A robot pulls a cart toward itself by rolling a gear along a straight row of pins on the cart. The gear arrives from the side, at any angle of turn, and must find its way between the pins.

- Pins: 6 mm in diameter, 18 mm apart.
- The gear sits on a friction torque limiter: spigot 16 mm in diameter and 13 mm long, clamping faces 32 mm across, nut 7 mm high. It must be able to slip round the spigot.
- The limiter slips at 2.8 N m.
- The motor gives 2.5 N m; drawing in takes up to 76 N at the pins.
- The distance between gear and pins can vary by 2 to 3 mm, as the arm that carries it flexes.
- Slow, dry, indoor use.

One gear a year.

Torque limits the size: 2.5 N m must give 76 N, so the pitch radius can be at most 33 mm. Eleven teeth at 18 mm pitch give 31.5 mm; twelve would give 34.4 mm, too much.

The flanks are involutes, which drive a straight row of pins evenly at the nominal distance and still drive it, less evenly, when the distance changes. The gaps have 0.6 mm of clearance around a pin. The teeth reach out to a radius of 41 mm, 9.5 mm past the pitch circle, so a few millimetres of flex do not unmesh them. Their tips are only about 2.7 mm wide, and a pin that meets a flank tends to slide off into a gap.

A pin that meets the tip itself pushes straight at the gear's axis, so it does not turn the gear and can hold it out of mesh. The shape alone therefore does not bring the gear in at every angle, and the gear relies on its motor to turn it as it arrives. This is asked of the designer of the robot's control: from before the gear touches the pins, the motor turns it at about 10 rpm in the direction that draws the cart in, and the arm presses on, with at most 40 N, until the gear has dropped in. That takes up to one tooth (33°), or 0.55 s. Gear and pins are of dry aluminium, whose friction on itself can reach about 1.4; a pin on the tip then resists with 1.4 × 40 × 0.041 = 2.3 N m, and the motor gives 2.5 N m. The arm's full 110 N would take 6.3 N m and stop the gear. Until the control does this, a pin can still hold the gear out of mesh.

At slip the pin force is 2.8 / 0.0315 = 89 N. On a tooth about 10.8 mm thick that bends the root by roughly 9 MPa, so 5 mm of 6061 is ample. That thickness also leaves the limiter's nut its full thread on the spigot.

The outline is laser-cut. Only the 16.1 mm bore, which turns on the spigot when the limiter slips, is reamed.

The part in build123d (millimetres):

```python
"""Draw gear. Involute teeth that roll on the cart's row of pins; their tips are narrow, so that few land on a pin."""

from math import acos, cos, degrees, pi, radians, sin, sqrt
from build123d import *

PLAY = 0.1
GEAR_T = 5
GEAR_TEETH = 11
GEAR_TIP = 41
RACK_PITCH = 18
RACK_PIN = 6
LIMITER_SPIGOT = (16, 13)
GEAR_R = GEAR_TEETH * RACK_PITCH / (2 * pi)
Z = Vector(0, 0, 1)


def polar(length, angle, origin=(0, 0)):
    return origin[0] + length * cos(radians(angle)), origin[1] + length * sin(radians(angle))


def holes(points, d):
    with Locations(*points):
        Circle(d / 2, mode=Mode.SUBTRACT)


half_gap = lambda r: degrees(sqrt(max(r * r - GEAR_R**2, 0)) / GEAR_R - acos(min(GEAR_R / r, 1)) + (RACK_PIN / 2 + 0.6) / GEAR_R)
with BuildPart() as gear:
    with BuildSketch():
        with BuildLine():
            for k in range(GEAR_TEETH):
                gap, step = 360 * k / GEAR_TEETH, 360 / GEAR_TEETH
                ThreePointArc(polar(GEAR_R, gap - half_gap(GEAR_R)), polar(GEAR_R - RACK_PIN / 2 - 0.6, gap), polar(GEAR_R, gap + half_gap(GEAR_R)))
                for flank in (-1, 1):
                    ThreePointArc(*(polar(r, gap + flank * half_gap(r)) for r in (GEAR_R, (GEAR_R + GEAR_TIP) / 2, GEAR_TIP)))
                ThreePointArc(polar(GEAR_TIP, gap + half_gap(GEAR_TIP)), polar(GEAR_TIP, gap + step / 2), polar(GEAR_TIP, gap + step - half_gap(GEAR_TIP)))
        make_face()
        holes([(0, 0)], LIMITER_SPIGOT[0] + PLAY)
    extrude(amount=GEAR_T, dir=Z)

result = gear.part
```
